- Side plate of the first link of a robot's arm; one stands each side.
- Datum: the shoulder's axis, x along the arm, z up.
- Welded in: the shoulder's hub (50 mm) at x = 0, the elbow's boss (50 mm) at x = 800, and a pivot seat (32 mm) at x = 60, z = -22.
- Two cylinder bosses, 54 mm across, stand on a plate inside and pass through this one at x = 441 and 496, z = 57.
- A bottom plate joins both sides from x = 225 to 765, its underside at z = -60.
- At the shoulder there is room from 42 to 48 mm from the arm's middle.
- Worst bending for the pair: 4.2 kN m at x = 440.
- Rubble and water.
- 80 a year.

I cut it from 5 mm S355, which fits the 6 mm of room at the shoulder. It is flat and has no handed features, so one blank serves left and right.

The plate is 120 mm high along the middle and tapers to 90 mm round both joints. Its lower edge is level with the bottom plate, for a straight weld.

The cylinder bosses lie on the upper edge, so they need a notch, 110 mm long and open at the top. It leaves 89.5 mm of height. Two plates alone would carry 4,200 N m there with 4,200,000 / (2 x 5 x 89.5² / 6) = 315 MPa, just under yield. The inner plates and the bottom plate share the load and bring the margin.

The holes for hub, boss and seat have 0.3 mm of play, because the bores are finished after welding. Three slanted windows lie in the half toward the elbow.

CAD program (CadQuery, mm):

```python
"""First side, drawn flat: y here is the brief's z, and the thickness runs along z."""

import math
import cadquery as cq

THIN = 5
FIRST_L = 800
END_R = 45
FIRST_DEPTH = 60
FIRST_WEB = (225, 765)
PIN_BOSS = 54
ROCKER_FOOT = (60, -22)
ROCKER_BOSS = (38, 32)
SHOULDER_BASE = (441, 57)
ELBOW_BASE = (496, 57)
VENTS = [(566 + 45 * k, -15) for k in range(3)]


def polar(r, degrees, about=(0, 0)):
    return (about[0] + r * math.cos(math.radians(degrees)), about[1] + r * math.sin(math.radians(degrees)))


def slope(run):
    """The angle of the straight edge between an end and the full depth, with their centres run apart."""
    return math.degrees(math.asin((FIRST_DEPTH - END_R) / run))


HUB_D = 50
BOSS_SPIGOT = 50

TOP_WEB_END = 700
near = slope(FIRST_WEB[0])
far_bottom = slope(FIRST_L - FIRST_WEB[1])
far_top = slope(FIRST_L - TOP_WEB_END)

body = (
    cq.Workplane("XY")
    .moveTo(*polar(END_R, -90 - near))
    .lineTo(*polar(FIRST_DEPTH, -90 - near, (FIRST_WEB[0], 0)))
    .tangentArcPoint((FIRST_WEB[0], -FIRST_DEPTH), relative=False)
    .lineTo(FIRST_WEB[1], -FIRST_DEPTH)
    .tangentArcPoint(polar(FIRST_DEPTH, -90 + far_bottom, (FIRST_WEB[1], 0)), relative=False)
    .lineTo(*polar(END_R, -90 + far_bottom, (FIRST_L, 0)))
    .threePointArc((FIRST_L + END_R, 0), polar(END_R, 90 - far_top, (FIRST_L, 0)))
    .lineTo(*polar(FIRST_DEPTH, 90 - far_top, (TOP_WEB_END, 0)))
    .tangentArcPoint((TOP_WEB_END, FIRST_DEPTH), relative=False)
    .lineTo(FIRST_WEB[0], FIRST_DEPTH)
    .tangentArcPoint(polar(FIRST_DEPTH, 90 + near, (FIRST_WEB[0], 0)), relative=False)
    .lineTo(*polar(END_R, 90 + near))
    .threePointArc((-END_R, 0), polar(END_R, -90 - near))
    .close()
    .extrude(THIN)
)

vent = (
    cq.Workplane("XY")
    .polyline([(-26, -18), (2, -18), (26, 18), (-2, 18)])
    .close()
    .extrude(THIN)
    .edges("|Z")
    .fillet(3)
)
vents = cq.Workplane("XY").pushPoints(VENTS).eachpoint(lambda loc: vent.val().moved(loc))

pin_pitch = ELBOW_BASE[0] - SHOULDER_BASE[0]

result = (
    body.cut(vents)
    .moveTo((SHOULDER_BASE[0] + ELBOW_BASE[0]) / 2, SHOULDER_BASE[1])
    .slot2D(pin_pitch + PIN_BOSS + 1, PIN_BOSS + 1)
    .cutBlind(THIN)
    .moveTo(0, 0)
    .circle((HUB_D + 0.3) / 2)
    .cutBlind(THIN)
    .moveTo(FIRST_L, 0)
    .circle((BOSS_SPIGOT + 0.3) / 2)
    .cutBlind(THIN)
    .moveTo(*ROCKER_FOOT)
    .circle((ROCKER_BOSS[1] + 0.3) / 2)
    .cutBlind(THIN)
)
```
